Fixed flat under the cartridge holder of a moving dosing head, this plate keeps whatever drops from the head off the open wells below, and it stops the holder's gate when that folds down. From the cartridge's centre on the holder's underside, the holder has M3 threads at ±21 mm, 9 mm ahead and 19 mm behind; six reagent jets fall at 11 mm pitch, three across and two deep; the well plate's edges come as far as 84 mm to either side and 33 mm ahead and behind during dosing; and the gate, 67 mm wide, lies down with its tip 46 mm ahead, where a hand may press with 50 N. There is room for 101 mm to either side, 48 mm ahead, where the well plate's hold-down frame stands when it is open, 72 mm behind and 5.8 mm below; it is wiped with 70% ethanol, and 200 are needed a year.

A flat laser-cut sheet of 5052-H32, 1.5 mm thick and anodised black, covers the wells and needs no tooling. With M3 button heads of 1.65 mm beneath it, it uses 3.2 mm of the 5.8 mm below.

It reaches 96 mm to either side, so the well plate stays covered by 12 mm more than the dosing positions ask, and 5 mm remain to the neighbours. At the front it ends at 46 mm, level with the gate's tip, so the gate rests on it over its full length. At the rear it ends at 68 mm. The corners are rounded to 7 mm.

The jets pass through six 6 mm holes. Pressed at the tip, the plate bends about its front screws. Counting only the gate's width, less three jet holes, gives 50 N × 37 mm / ((67 − 18) × 1.5² / 6) = 101 MPa, about half the yield.

CAD program (OpenSCAD, mm):

```openscad
// Shield.

$fn = 96;

CLEAR_3 = 3.4;

// The points, and their mirror images on the left.
function pair(points) = [for (side = [1, -1], p = points) [side * p[0], p[1]]];

function grid(xs, ys) = [for (y = ys, x = xs) [x, y]];

CELL = 11;
CELLS = grid([-CELL, 0, CELL], [-CELL / 2, CELL / 2]);
SHIELD = [192, -46, 68];
SHIELD_T = 1.5;
SHIELD_SCREWS = pair([[21, -9], [21, 19]]);

module holes(points, d) {
    for (p = points)
        translate(p)
            circle(d = d);
}

module slab(xs, ys, r) {
    offset(r)
        offset(delta = -r)
            translate([xs[0], ys[0]])
                square([xs[1] - xs[0], ys[1] - ys[0]]);
}

module shield() {
    width = SHIELD[0];
    front = SHIELD[1];
    rear = SHIELD[2];

    translate([0, 0, -SHIELD_T])
        linear_extrude(SHIELD_T)
            difference() {
                slab([-width / 2, width / 2], [front, rear], 7);
                holes(CELLS, 6);
                holes(SHIELD_SCREWS, CLEAR_3);
            }
}

shield();
```
